In each end cap of a 63 mm air cylinder, one ring must seal on an entering cushion sleeve, let air back past it on reversal through at least the 50 mm² of the supply hose, and serve as the piston's end stop. Taking the seat floor as zero, the cap offers a 49.6 mm bore 4.5 mm deep, widened to 52.4 mm over the first 3.3 mm, with a 34 mm well below; the sleeve grows from 27.6 to 28 mm across, behind a 3.5 mm tip that narrows to 25 mm, and the piston has to stop at 6.5 mm. The stop takes 3,740 N at 12 bar plus a blow of 1.3 J, between -20 and 80 °C, and we need 40,000 a year.

Seal, valve and buffer can be one moulding if the material is elastic and tough: TPU, injected through a ring gate beside the bore so that there is no weld line.

The buffer is a ring 48 mm outside and 34 mm inside, 6.5 mm high, lying on the seat. At 12 bar it carries about 4.7 MPa. Four notches, 2 mm deep, let air across while the piston rests on it.

Inside, a 0.8 mm lip of 27.2 mm bore is stretched by the sleeve, and trapped air presses it on. The heel is 29 mm across, clear of the sleeve, and bevelled so that air can also pass there when the ring cones.

Eight lugs, 2.3 mm thick, snap into the 3.3 mm groove, so the ring floats 1 mm. Between them 0.8 × 89 = 71 mm² stays open on reversal. Whether the lugs hold on a hot start at 12 bar needs a test.

The model, in FreeCAD:

```python
"""Cushion seal. Lip seal, check valve and buffer; z = 0 on its seat. The entering sleeve and the trapped air shut it.
On reversal it follows the piston off the seat, and the air passes under it and between its lugs to the whole piston face.
A strong flow also cones the ring and lifts the lip; the bevel keeps the heel off the sleeve, so that this second way stays open."""

import math
import FreeCAD as App
import Part
from FreeCAD import Vector

SEAT_DEPTH = 4.5
LUG_H = 2.3
LUG_GROOVE_D = 52.4
BUFFER = 2  # a cushion seal stands this far proud of its cap
LIP_BELOW_BUFFER = 1.5
SLEEVE_D = 28
CUSHION_SQUEEZE = 0.4
LIP_T, LIP_TIP_L, LIP_TIP_BEVEL = 0.7, 0.4, 0.2  # a lip runs on past its sealing edge, to where the mould parts
HEEL_GAP = 0.5  # between a seal's body and what slides past it
BUFFER_D, BUFFER_BORE, CUSHION_BASE = 48, 34, 2.5
HEEL_BEVEL = 1  # widens the bore toward the seat
BUFFER_NOTCHES, NOTCH_W, NOTCH_DEPTH = 4, 3, 2
LUGS, LUG_W, LUG_D = 8, 8, LUG_GROOVE_D - 0.6  # 70 mm2 stay open between them, against a hose's 50
Z = Vector(0, 0, 1)


def half_section(outline):
    """The face to revolve about z."""
    points = [Vector(x, 0, z) for x, z in outline]
    return Part.Face(Part.makePolygon(points + points[:1]))


def polar(shape, count):
    """Copies of the shape, evenly spaced about z."""
    return [shape.rotated(Vector(0, 0, 0), Z, i * 360 / count) for i in range(count)]


top, lip, bore = SEAT_DEPTH + BUFFER, SLEEVE_D / 2 - CUSHION_SQUEEZE, SLEEVE_D / 2 + HEEL_GAP
edge = top - LIP_BELOW_BUFFER
seal = half_section([(bore + HEEL_BEVEL, 0), (BUFFER_D / 2, 0), (BUFFER_D / 2, LUG_H), (BUFFER_D / 2 - 0.2, top), (BUFFER_BORE / 2, top),
                     (BUFFER_BORE / 2 - 0.5, CUSHION_BASE), (bore + LIP_T + 0.1, CUSHION_BASE),
                     (lip + LIP_T, edge + LIP_TIP_L), (lip + LIP_TIP_BEVEL, edge + LIP_TIP_L), (lip, edge),
                     (bore, CUSHION_BASE - 0.2)]).revolve(Vector(0, 0, 0), Z, 360)

lug_in = BUFFER_D / 2 - 2  # the lugs root inside the ring
lug_out = math.sqrt((LUG_D / 2) ** 2 - (LUG_W / 2) ** 2)
a, b = Vector(lug_out, -LUG_W / 2, 0), Vector(lug_out, LUG_W / 2, 0)
c, d = Vector(lug_in, LUG_W / 2, 0), Vector(lug_in, -LUG_W / 2, 0)
lug_outline = Part.Wire([
    Part.Arc(a, Vector(LUG_D / 2, 0, 0), b).toShape(),
    Part.LineSegment(b, c).toShape(),
    Part.LineSegment(c, d).toShape(),
    Part.LineSegment(d, a).toShape(),
])
lug = Part.Face(lug_outline).extrude(Vector(0, 0, LUG_H))
seal = seal.multiFuse(polar(lug, LUGS)).removeSplitter()

# they let the air across while the piston lies on it
notch = Part.makeBox((BUFFER_D - BUFFER_BORE) / 2 + 2, NOTCH_W, NOTCH_DEPTH,
                     Vector(BUFFER_BORE / 2 - 1, -NOTCH_W / 2, top - NOTCH_DEPTH))
seal = seal.cut(polar(notch, BUFFER_NOTCHES)).removeSplitter()

result = seal
Part.show(result)
```
